This piece closes the mouth of a valve body after the ball has gone in, and connects the riser tube. Its datum is the body's flat mouth face, 19.8 mm across. Inward from there, the body has a 16.8 mm seal bore for 2.1 mm, then an M16 × 1 thread to 6.9 mm; a PTFE seat, 11.08 mm in diameter and 2.1 mm high with a 7 mm bore, must have its back held 4.04 mm inside the face, where it presses on a 14.5 mm ball centred at 12 mm. Outward, it takes 9.53 mm tube with a standard 9/16-24 nut and a coned sleeve 11.9 mm in diameter. Drinking water passes at up to 8.6 bar and 71 °C through at least 6.5 mm clear. It is fitted by hand tool without adjusting, and must stay put when the riser nut is undone; 100,000 are made a year.

A 19.4 mm flange stops on the mouth face, so the seat's position depends only on the pocket's depth behind it. Pocket and flange face are therefore cut in one holding.

The O-ring, 14 × 1.5 mm, sits in a 14.5 mm groove right behind the flange and is squeezed 23% in the seal bore. Thread locker on the M16 × 1 thread keeps the adapter in when the nut comes off.

A 7 mm key drives it from inside, which leaves the flange round. The broached socket is blind and ends in a chip groove 8.4 mm across, so 1.5 mm of full floor remains behind the seat. The waterway is 7 mm at its narrowest.

The tube goes 8 mm into a 9.7 mm socket, whose mouth opens in a cone to 11.4 mm and closes the sleeve onto the tube.

All of it is round apart from the key socket, so it is turned from low-lead brass C46500 bar and nickel plated.

The model, in CadQuery:

```python
"""Outlet adapter."""

from math import cos, radians, tan
import cadquery as cq

MOUTH = 12
JOINT_D = 16
SEAL_GROOVE_D = 14.5
SEAL_W = 2.1
EDGE = 0.3
PORT_D = 7
SEAT_D = 11
SEAT_BACK = 8
POCKET_DEPTH = 2.8
CRUSH = 0.04
FLANGE_D, FLANGE_H, FLANGE_BLEND, FLANGE_EDGE = 19.4, 2.5, 0.8, 0.1
OUTLET_D = 14.29
TUBE_BORE = 9.7
RELIEF_D, RELIEF_END = 12.8, 4.2
OUTLET_L, SOCKET_DEPTH, CONE_D, CONE_ANGLE = 13.7, 8, 11.4, 25
KEY_AF, KEY_PILOT_D, KEY_DEPTH = 7.1, 7.2, 7  # blind socket for the 7 mm hexagon key that screws the adapter home
CHIP_GROOVE_D, CHIP_GROOVE_W = 8.4, 1.2  # frees the broach's chips, and leaves a full floor behind the seat


def slope(angle):
    return tan(radians(angle))


POCKET_RIM = SEAT_BACK - POCKET_DEPTH
SPIGOT_L = MOUTH - POCKET_RIM
POCKET_FLOOR = SEAT_BACK - CRUSH - MOUTH
KEY_END = OUTLET_L - SOCKET_DEPTH - KEY_DEPTH
CONE_DEPTH = (CONE_D - TUBE_BORE) / 2 / slope(CONE_ANGLE)
SPIGOT = [(SEAL_GROOVE_D / 2, -SPIGOT_L), (JOINT_D / 2, (JOINT_D - SEAL_GROOVE_D) / 2 - SPIGOT_L)]
SEAL_GROOVE = [(JOINT_D / 2, -SEAL_W), (SEAL_GROOVE_D / 2, -SEAL_W), (SEAL_GROOVE_D / 2, 0)]
FLANGE = [(FLANGE_D / 2 - FLANGE_EDGE, 0), (FLANGE_D / 2, FLANGE_EDGE),
          (FLANGE_D / 2, FLANGE_H - EDGE), (FLANGE_D / 2 - EDGE, FLANGE_H)]
NIPPLE = [(RELIEF_D / 2, OUTLET_L), (OUTLET_D / 2, OUTLET_L - (OUTLET_D - RELIEF_D) / 2),
          (OUTLET_D / 2, RELIEF_END + (OUTLET_D - RELIEF_D) / 2), (RELIEF_D / 2, RELIEF_END)]
TUBE_SOCKET = [(CONE_D / 2, OUTLET_L), (TUBE_BORE / 2, OUTLET_L - CONE_DEPTH),
               (TUBE_BORE / 2, OUTLET_L - SOCKET_DEPTH), (KEY_PILOT_D / 2, OUTLET_L - SOCKET_DEPTH)]
CHIP_GROOVE = [(KEY_PILOT_D / 2, KEY_END), (CHIP_GROOVE_D / 2, KEY_END),
               (CHIP_GROOVE_D / 2, KEY_END - CHIP_GROOVE_W), (PORT_D / 2, KEY_END - CHIP_GROOVE_W)]
SEAT_POCKET = [(SEAT_D / 2 + EDGE, -SPIGOT_L), (SEAT_D / 2, EDGE - SPIGOT_L), (SEAT_D / 2, POCKET_FLOOR), (PORT_D / 2, POCKET_FLOOR)]

adapter = (
    cq.Workplane("XZ")
    .polyline([*SPIGOT, *SEAL_GROOVE, *FLANGE])
    .lineTo(RELIEF_D / 2 + FLANGE_BLEND, FLANGE_H)
    .tangentArcPoint((-FLANGE_BLEND, FLANGE_BLEND))
    .polyline([*NIPPLE[::-1], *TUBE_SOCKET, *CHIP_GROOVE, *SEAT_POCKET[::-1]], includeCurrent=True)
    .close()
    .revolve(360, (0, 0), (0, 1))
)
key_socket = (
    cq.Workplane("XY", origin=(0, 0, KEY_END))
    .polygon(6, KEY_AF / cos(radians(30)))
    .extrude(KEY_DEPTH)
)

result = adapter.cut(key_socket)
```
